- The roof of a 250 mm racing quadcopter. It ties four arms and the nose frame together and carries a 70 g camera on a strap.
- Datum: middle of the motor pattern, nose toward -y.
- M2 threads in the arms at (±19.2, ±49.7) and (±25.8, ±37.6) mm; one in the nose frame at (0, -83.5).
- A bulkhead's tab, 7 mm wide and 2 mm thick, rises 1.5 mm past the roof's underside at (0, -60.5).
- The strap is 15 x 1.2 mm. It goes down through the roof at x ±16.5, at either y = 23.3 or y = -23.3.
- Propellers sweep circles of 62.5 mm radius about (±94, ±82.5). Stay 5 mm outside them in plan.
- A hard landing puts 140 N in the roof's plane at one arm's two screws.
- Damp grass. The shop cannot cut carbon fibre.
- 3,000 a year.

The loads lie in the plate's plane, so a flat sheet does the work. I rout it from 1.5 mm phenolic laminate, which needs no tool of its own. Each screw takes 70 N, which bears on the hole's edge at 70 / (2 x 1.5) = 23 MPa.

The outline follows the neighbours. Ears reach over the arm roots, their ends square to the arms, and the nose is 47 mm wide, 8 mm clear of the blades. Between the ears the waist is 55.4 mm. Four slots of 24.5 x 3.5 mm take the strap and leave 48.4 mm of width there.

The screw holes are 2.4 mm, to forgive the spread of nine threads in five pieces. The tab's slot is 9 x 3 mm, so the tab steadies the bulkhead without fighting the screws. Outside corners have a 1.5 mm radius.

The model, in CadQuery:

```python
"""Top plate."""

import math
import cadquery as cq

MOTOR_X, MOTOR_Y = 94, 82.5
ARM_ANGLE = 28.5  # off the cross axis
CORNERS = [(1, -1), (-1, -1), (-1, 1), (1, 1)]  # front left, front right, rear right, rear left
PLATE_T = 1.5
M2_CLEAR = 2.4
TOP_SCREW_X = -81.4
TOP_SCREW_Y = 6.9
NOSE_Y = -86
ROOF_EAR_X, ROOF_EAR_W, ROOF_REAR_Y = -76, 10.8, 57.5
ROOF_NOSE_W, ROOF_WAIST_W, ROOF_WAIST_Y = 23.5, 27.7, 32
EDGE_R = 1.5
SLOT_X = 16.5
SLOT_W = 3.5
SLOT_L = 24.5
SLOT_Y = 23.3
SIGHT_D, AERIAL_HOLE_D, AERIAL_HOLE_Y = 3.6, 5, -74
TAB_Y = -60.5
ROOF_SLOTS = [(12.3, 44, 10, 3), (13, -78.8, 9.5, 2), (0, -68, 20, 1.7), (0, TAB_Y, 9, 3)]  # x, y, length, width; alike on both sides
ROOF_HOLES = [(13, AERIAL_HOLE_Y, M2_CLEAR), (23, -7, 2), (8.3, 4.7, 2)]  # x, y, diameter; alike on both sides
NOSE_T = 5
LAMP_X = 19.7
NOSE_SCREW_Y = NOSE_Y + NOSE_T / 2


def arm_place(k):
    """The arm at corner k."""
    sx, sy = CORNERS[k]
    heading = math.atan2(sy * math.sin(math.radians(ARM_ANGLE)), sx * math.cos(math.radians(ARM_ANGLE)))
    return cq.Location((sx * MOTOR_X, sy * MOTOR_Y, 0), (0, 0, 1), math.degrees(heading))


def on_arm(k, x, y):
    """A point of arm k, in plan."""
    point = (arm_place(k) * cq.Location((x, y, 0))).toTuple()[0]
    return point[0], point[1]


def pair(x, y):
    return [(x, y), (-x, y)]


def both_sides(half):
    """A closed outline from its half at +x."""
    return half + [(-x, y) for x, y in reversed(half)]


def ear_meets(x, ear_x):
    """The y at which the end of a rear ear, square to the arm at ear_x, crosses x."""
    angle = math.radians(ARM_ANGLE)
    return MOTOR_Y + (ear_x - (x - MOTOR_X) * math.cos(angle)) / math.sin(angle)


TOP_SCREWS = [on_arm(k, TOP_SCREW_X, side * TOP_SCREW_Y) for k in range(4) for side in (1, -1)]

ear_x, ear_y = on_arm(3, ROOF_EAR_X, -ROOF_EAR_W)
half = [
    (LAMP_X - 3, NOSE_SCREW_Y), (ROOF_NOSE_W, NOSE_Y + 8), (ROOF_NOSE_W, -ear_meets(ROOF_NOSE_W, ROOF_EAR_X)),
    (ear_x, -ear_y), (ROOF_WAIST_W, -ROOF_WAIST_Y), (ROOF_WAIST_W, ROOF_WAIST_Y), (ear_x, ear_y),
    (ear_x - (ROOF_REAR_Y - ear_y) * math.tan(math.radians(ARM_ANGLE)), ROOF_REAR_Y),
]
plate = (
    cq.Workplane("XY")
    .polyline(both_sides(half)).close()
    .extrude(PLATE_T)
    .edges("|Z").fillet(EDGE_R)
)
nose = cq.Workplane("XY", origin=(0, NOSE_SCREW_Y, 0)).circle(NOSE_T / 2).extrude(PLATE_T)
plate = (
    plate.union(nose)
    .edges("|Z").filter(lambda e: 1 < abs(e.Center().x) < NOSE_T).fillet(EDGE_R)
)

plate = (
    plate.faces(">Z").workplane(origin=(0, 0, PLATE_T))
    .pushPoints(pair(SLOT_X, SLOT_Y) + pair(SLOT_X, -SLOT_Y))
    .slot2D(SLOT_L, SLOT_W, 90)
    .cutThruAll()
)
for x, y, length, width in ROOF_SLOTS:
    plate = plate.pushPoints(list(set(pair(x, y)))).slot2D(length, width).cutThruAll()

plate = (
    plate.pushPoints(TOP_SCREWS + [(0, NOSE_SCREW_Y)]).hole(M2_CLEAR)
    .pushPoints([on_arm(k, TOP_SCREW_X, 0) for k in range(4)]).hole(SIGHT_D)
    .pushPoints([(0, AERIAL_HOLE_Y)]).hole(AERIAL_HOLE_D)
)
for x, y, size in ROOF_HOLES:
    plate = plate.pushPoints(pair(x, y)).hole(size)

result = plate
```
